Finger button for an air valve; a pipette controller has two, so 40,000 are needed a year. x runs inward from the button's face at rest, in mm; y is right, z up from its axis.
- It slides 11 along x in a 13.5 hole of the body, pushed with up to 10 N, and rests against a body rib at x 25.5.
- It drives a brass stem: 3 diameter from x 4 to 10, then a 4.7 shank.
- Return spring: 9.6 outside, 0.7 wire, starting at x 3.1. It must not fall out before assembly.
- A fixed valve boss, up to 8.4 across, begins at x 22 inside the spring.
- A switch plunger, 1.8 across, points up at x 41.5, y 5.1, z -4.7. It trips when pressed 0.7, near 1.1 of travel, and must never go beyond 2.
- A fixed rib 1.1 thick, from y -6.9 outward, can stop rotation.
- Wiped with ethanol.

The spring and the valve boss both have to fit inside, so the button is a cup: 13 mm outside, about 10 mm inside, with a wall near 1.25 mm. Polypropylene stands the ethanol and slides easily in the body.

In the middle a tube with a 2.92 mm hole takes the 3 mm stem as a press fit, and its end at x 10 seats the shank. Round the floor the cup narrows to 9.44 mm and grips the spring's end coil.

A collar at x 25.5 stops on the body rib. On its left a fork 1.34 mm wide straddles the fixed rib, so the button can't turn. That matters because a rail on the right must stay above the switch. The rail's end is a ramp 2.5 mm long, and its underside then holds the plunger about 1.5 mm down, past the trip point and short of 2 mm.

The face is hollowed 1.2 mm for the finger. It is injection moulded, parted behind the collar, with no slides.

CAD program (CadQuery, mm):

```python
"""Trigger."""

import cadquery as cq

RIB = 1.1
TRIGGER = 13
FLOOR, SHOULDER, COLLAR, COLLAR_BACK = 3.1, 10, 25.5, 26.8
RAIL_END, RAMP, RAIL_LOW, RAIL_TOP, RAIL_Y = 41.5, 2.5, -6.2, -3.4, (4, 7)
TENON = 3
SPRING_SEAT = 38.1
TRIGGER_SPRING, SPRING_GRIP = (9.6, 0.7, SPRING_SEAT - FLOOR), 0.08  # outside, wire and fitted length; its end coils grip trigger and block


def turned(outline):
    """A body of revolution from (radius, place along the axis)."""
    return (
        cq.Workplane("XY")
        .polyline([(along, r) for r, along in outline])
        .close()
        .revolve(360, (0, 0, 0), (1, 0, 0))
    )


r, grip = TRIGGER / 2, TRIGGER_SPRING[0] / 2 - SPRING_GRIP
trigger = turned([(0, -1), (r - 0.25, -1), (r, COLLAR), (0, COLLAR)])
finger = cq.Workplane("XZ", origin=(1.2 - 16, 0, 0)).circle(16).extrude(TRIGGER, both=True)
trigger = trigger.cut(finger)  # hollow for the finger
trigger = trigger.faces("<X").edges().fillet(0.9)

# collar with its fork and the rail's root
plane = cq.Workplane("YZ", origin=(COLLAR, 0, 0))
thick = COLLAR_BACK - COLLAR
fork = [(-r - 0.1, RIB / 2 + 0.12), (-r - 1.4, RIB / 2 + 0.12), (-r - 2, RIB / 2 + 0.7)]
collar = (
    plane.circle(r + 1).extrude(thick)
    .union(plane.moveTo(-(r + 1.9) / 2, 0).rect(r + 1.9, 4.8).extrude(thick))
    .cut(plane.polyline(fork + [(y, -z) for y, z in fork[::-1]]).close().extrude(thick))
    .union(plane.moveTo(RAIL_Y[1] / 2, RAIL_LOW / 2).rect(RAIL_Y[1], -RAIL_LOW).extrude(thick))
)
trigger = trigger.union(collar)

# cam rail over the switch's plunger
sections = []
for x, low, less in ((COLLAR_BACK, RAIL_LOW, 0), (RAIL_END - RAMP, RAIL_LOW + 0.1, 0.1), (RAIL_END, RAIL_TOP - 1, 0.15)):
    top = RAIL_TOP - less
    section = cq.Workplane("YZ", origin=(x, sum(RAIL_Y) / 2, (low + top) / 2))
    sections.append(section.rect(RAIL_Y[1] - RAIL_Y[0] - 2 * less, top - low).val())
trigger = trigger.union(cq.Workplane(obj=cq.Solid.makeLoft(sections, True)))

bore = turned([(0, FLOOR), (TENON / 2 - 0.04, FLOOR), (TENON / 2 - 0.04, SHOULDER), (2.8, SHOULDER), (2.9, FLOOR), (grip, FLOOR), (grip, FLOOR + 1.2), (5, FLOOR + 2.2),
               (5.25, COLLAR_BACK), (0, COLLAR_BACK)])
result = trigger.cut(bore)
```
